Each leg of a folding drum throne is a pair of these side members, one on either side of the leg's mid-plane, and 15,000 of this hand are needed a year. From the 5 mm hub rivet as datum, where the inner face lies 7 mm from the mid-plane, a 5 mm brace rivet sits 139.9 mm out and 108.4 mm down with the face at 3.5 mm, and both members end side by side in a rubber foot whose slot, 13.2 by 7.2 mm and 33 mm deep, starts 161.2 mm out and 130 mm down and slopes at 60 degrees; when folded, a joint reaching 6.9 mm from the mid-plane lies between them 34 mm from the hub rivet. The floor pushes each up with 454 N, 42.6 mm outside the brace rivet, and the hub pushes outward and 29 degrees down with 740 N.

Bending in the leg's own plane peaks at the brace rivet: 454 N × 42.6 mm = 19.3 N m. A 14 × 4 mm S355 section, less its 5.2 mm hole, gives 19,300/124 = 156 N/mm² against 355. At this volume the strap is stamped from strip, tumbled and chromed.

Seen from the side, the upper run slopes at 27 degrees, almost along the hub's push, so that push bends it little in that plane. It then steepens to 43 degrees to reach the brace rivet, and to 60 degrees for the foot.

Seen from above, the strap bows out to 14 mm from the mid-plane, which leaves 7 mm beside the folded joint. It comes in to 3.5 mm at the brace and to the mid-plane in the foot. These bends have a 6 mm inner radius. The bow lies up to 8.5 mm off the line between the rivets, which adds 740 × 8.5/37 = 170 N/mm² of sideways bending; near the brace the two kinds add up to about 225, by estimate. The 14 mm width is 0.8 mm over the slot's, so the rubber grips.

CAD program (OpenSCAD, mm):

```openscad
// Left strap.

$fn = 96;

EAR_W = 12;
STRAP_W = 14;
STRAP_T = 4;
STRAP_END = 7.5;
STRAP_CORNER = 5;
BEND_R = 6;
TIP_CORNER = 2;
BRACE_T = 3;
RIVET_HOLE = 5.2;
WASHER_T = 1;
SPACER_T = 2;
KNEE = 58.5;
BRACE_PIVOT = 178.5;
ANKLE = 204.5;
STRAP_L = 242;
THIGH_SLOPE = 27;
SHIN_SLOPE = 43;
FOOT_SLOPE = 60;
KNEE_R = 80;
ANKLE_R = 15;

// half the gap between the straps
AT_HUB = EAR_W / 2 + WASHER_T;
BOW_TOP = 14;
BOW_LOW = 8.5;
AT_BRACE = BRACE_T / 2 + SPACER_T;

BOW = [[16, AT_HUB], [29.5, BOW_TOP], [74, BOW_TOP], [155.5, BOW_LOW],
       [166.5, AT_BRACE], [188, AT_BRACE], [199, 0]];  // bends

LAP = 1.5;  // overlap of the runs at the knee and the ankle
eps = 1;

function direction(a) = [cos(a), sin(a)];
function normal(a) = [-sin(a), cos(a)];
function heading(from, to) = atan2(to.y - from.y, to.x - from.x);

// The point s along the leg from the hub's rivet, as [x, z].
function along_leg(s) =
    min(s, KNEE) * direction(-THIGH_SLOPE)
    + (min(max(s, KNEE), ANKLE) - KNEE) * direction(-SHIN_SLOPE)
    + max(s - ANKLE, 0) * direction(-FOOT_SLOPE);

// The line through the points, with an arc of its own radius at each inner corner,
// as a list of [point, heading].
function rounded_path(points, radii) =
    let (last = len(points) - 1)
    concat(
        [[points[0], heading(points[0], points[1])]],
        [for (i = [1 : last - 1])
            let (
                before = heading(points[i - 1], points[i]),
                after = heading(points[i], points[i + 1]),
                turn = after - before,
                r = radii[i],
                arc_start = points[i] - direction(before) * r * tan(abs(turn) / 2),
                centre = arc_start + sign(turn) * r * normal(before),
                steps = ceil(abs(turn))
            )
            for (k = [0 : steps])
                let (a = before + turn * k / steps)
                [centre - sign(turn) * r * normal(a), a]],
        [[points[last], heading(points[last - 1], points[last])]]
    );

// A band of even width along a rounded path.
module band(points, radii, width) {
    path = rounded_path(points, radii);
    polygon(concat(
        [for (p = path) p[0] + normal(p[1]) * width / 2],
        [for (i = [len(path) - 1 : -1 : 0]) path[i][0] - normal(path[i][1]) * width / 2]
    ));
}

// A strap end with rounded corners, their centres at s along the leg.
module rounded_end(s, slope, r) {
    translate(along_leg(s))
        rotate(-slope)
            hull()
                for (side = [-1, 1])
                    translate([0, side * (STRAP_W / 2 - r)])
                        circle(r);
}

// The strap seen from the side, with its rivet holes.
module side_view() {
    first = STRAP_CORNER - STRAP_END;
    last = STRAP_L - TIP_CORNER;
    difference() {
        union() {
            band([for (s = [first, KNEE, ANKLE, last]) along_leg(s)],
                 [0, KNEE_R, ANKLE_R, 0], STRAP_W);
            rounded_end(first, THIGH_SLOPE, STRAP_CORNER);
            rounded_end(last, FOOT_SLOPE, TIP_CORNER);
        }
        for (s = [0, BRACE_PIVOT])
            translate(along_leg(s))
                circle(d = RIVET_HOLE);
    }
}

// The bowed thickness of the strap: distance along the leg against y.
module bow() {
    corners = concat([[-STRAP_END - eps, AT_HUB]], BOW, [[STRAP_L + eps, 0]]);
    band([for (c = corners) c + [0, STRAP_T / 2]],
         [for (c = corners) BEND_R + STRAP_T / 2], STRAP_T);
}

// The straight run of the bow between two distances, sloped about the point at start.
module run(start, from, to, slope) {
    p = along_leg(start);
    translate([p.x, 0, p.y])
        rotate([0, slope, 0])
            translate([-start, 0, 0])
                linear_extrude(height = STRAP_W + 2, center = true)
                    intersection() {
                        bow();
                        translate([from, -eps])
                            square([to - from, BOW_TOP + STRAP_T + 2 * eps]);
                    }
}

intersection() {
    rotate([90, 0, 0])
        linear_extrude(height = 4 * BOW_TOP, center = true)
            side_view();
    union() {
        run(0, -STRAP_END - 2 * eps, KNEE + LAP, THIGH_SLOPE);
        run(KNEE, KNEE - LAP, ANKLE + LAP, SHIN_SLOPE);
        run(ANKLE, ANKLE - LAP, STRAP_L + 2 * eps, FOOT_SLOPE);
    }
}
```
